A capacitance circuit measuring about 10 picofarads needs an electrical screen, and the main board above it needs a stand that takes the cable's loads. One part does both. Datum: upper face of the sensor board, on the gauge's axis, y to the back.

- Circuit to cover: within Ø26, up to 2.5 mm high.
- Below: three M2.5 × 8 screws at radius 22.5, at 90°, 218° and 322° from x. They pass this part and the 1.6 mm board and should enter the spacers by 4 to 5 mm.
- Above: main board underside at 25. Its fixings are an M2.5 screw at (0, 15.5), entering 6.4 mm, and 4-40 UNC studs at (±16.65, −6.3), entering 5.3 mm.
- Plug force: 50 N downward over the two studs.
- Room: Ø52, and nothing in front of y = −17.5.
- 4,000 a year.

At 4,000 a year a die casting replaces a sheet can, three more spacers and their fixings. A380 also screens, and the screws connect it to the spacers.

The cup is Ø28 inside at its mouth and 3.5 mm high, with a 1.5 mm roof. Its 6° walls release from the die. A 2 mm foot spreads to the three screws, which then enter the spacers by 8 − 2 − 1.6 = 4.4 mm.

Three pillars rise to 25 mm, each Ø6 at the top and widening downward by 1° a side. Two stand right under the studs, so the plug's 50 N goes down as 25 N in each, about 1.1 MPa. Webs, 1.5 mm thick at the top and reaching up to 19 mm, tie the rear pillar to both front ones and stiffen them sideways.

Fillets ease the metal's flow at the roots. Holes are drilled afterwards, and the pillars are tapped 7.5 mm deep, so neither screw nor studs touch bottom.

CAD program (CadQuery, mm):

```python
"""Screening can."""

from math import atan2, cos, degrees, hypot, radians, sin, tan
import cadquery as cq

M = 2.5
M_CLEAR = 2.7
M_TAP = 7.5
M_MOUTH = 3.4
SPACER_R, SPACER_ANGLES = 22.5, (90, 218, 322)
BOARD_R = 25.6
BOARD_FRONT = 17.5
CAN_D, CAN_H, CAN_T, CAN_DRAFT, CAN_FILLET = 28, 5, 1.5, 6, 0.8
FOOT_W, FOOT_ANGLE, FOOT_T = 56, 64, 2
PILLAR_D, PILLAR_H, PILLAR_Y, PILLAR_FILLET, WEB_H = 6, 25, 15.5, 1.2, 19
DRAFT = 1
DSUB_Y = -6.3
POST_SPAN = 33.3
UNC = 2.85
SPACERS = [(SPACER_R * cos(radians(a)), SPACER_R * sin(radians(a))) for a in SPACER_ANGLES]
POSTS = [(side * POST_SPAN / 2, DSUB_Y) for side in (-1, 1)]
PILLARS = [(0, PILLAR_Y), *POSTS]


def can_casting():
    """A cup over the circuit. Its three webbed pillars carry the main board; two stand right under the studs."""
    foot = (
        cq.Sketch()
        .push([(0, BOARD_R - BOARD_FRONT)])
        .trapezoid(FOOT_W, 2 * BOARD_R, FOOT_ANGLE)
        .reset()
        .circle(BOARD_R, mode="i")
        .reset()
        .vertices()
        .fillet(FOOT_T)
    )
    can = cq.Workplane("XY").placeSketch(foot).extrude(FOOT_T, taper=CAN_DRAFT)

    cup = (
        cq.Workplane(cq.Plane(origin=(0, 0, 0), xDir=(0, -1, 0), normal=(0, 0, 1)))
        .circle(CAN_D / 2 + CAN_T)
        .extrude(CAN_H, taper=CAN_DRAFT)
    )
    # the cup's wall, rounded at its root and its rim
    wall = cq.selectors.BoxSelector(
        (-BOARD_R, -BOARD_R, FOOT_T + 0.5), (BOARD_R, BOARD_R, CAN_H - 0.5)
    )
    can = can.union(cup).faces(wall).edges(">Z or <Z").fillet(CAN_T)

    pillar_l = PILLAR_H - FOOT_T / 2
    pillars = (
        cq.Workplane("XY", origin=(0, 0, FOOT_T / 2))
        .pushPoints(PILLARS)
        .circle(PILLAR_D / 2 + pillar_l * tan(radians(DRAFT)))
        .extrude(pillar_l, taper=DRAFT)
    )
    # the pillars' flanks, rounded at their roots
    flanks = cq.selectors.BoxSelector(
        (-BOARD_R, -BOARD_R, CAN_H + 1), (BOARD_R, BOARD_R, PILLAR_H - 1)
    )
    can = (
        can.union(pillars)
        .faces(flanks)
        .edges()
        .filter(lambda e: e.Center().z < CAN_H + 1)
        .fillet(PILLAR_FILLET)
    )

    web_l = WEB_H - FOOT_T
    web_t = CAN_T + 2 * web_l * tan(radians(DRAFT))
    for x, y in POSTS:
        mid_x, mid_y = x / 2, (y + PILLAR_Y) / 2
        span = hypot(x, PILLAR_Y - y)
        web = (
            cq.Workplane("XY", origin=(mid_x, mid_y, FOOT_T))
            .slot2D(span + web_t, web_t, degrees(atan2(PILLAR_Y - y, -x)))
            .extrude(web_l, taper=DRAFT)
        )
        # the web's sides and top, rounded all around except along the two top edges
        sides = cq.selectors.BoxSelector(
            (mid_x - 3, mid_y - 3, CAN_H + 1), (mid_x + 3, mid_y + 3, WEB_H + 1)
        )
        can = (
            can.union(web)
            .faces(sides)
            .edges()
            .filter(lambda e: e.Center().z < WEB_H - 0.1 or e.Length() < span / 2)
            .fillet(CAN_FILLET)
        )

    cavity = (
        cq.Workplane("XY")
        .circle(CAN_D / 2)
        .extrude(CAN_H - CAN_T, taper=CAN_DRAFT)
        .faces(">Z")
        .edges()
        .fillet(CAN_FILLET)
    )
    return can.cut(cavity)


can = (
    can_casting()
    .copyWorkplane(cq.Workplane("XY", origin=(0, 0, FOOT_T)))
    .pushPoints(SPACERS)
    .hole(M_CLEAR)
)
for (x, y), d in zip(PILLARS, (M, UNC, UNC)):
    can = can.copyWorkplane(cq.Workplane("XY", origin=(x, y, PILLAR_H))).pushPoints([(0, 0)]).cskHole(
        d, M_MOUTH, 90, M_TAP
    )

result = can
```
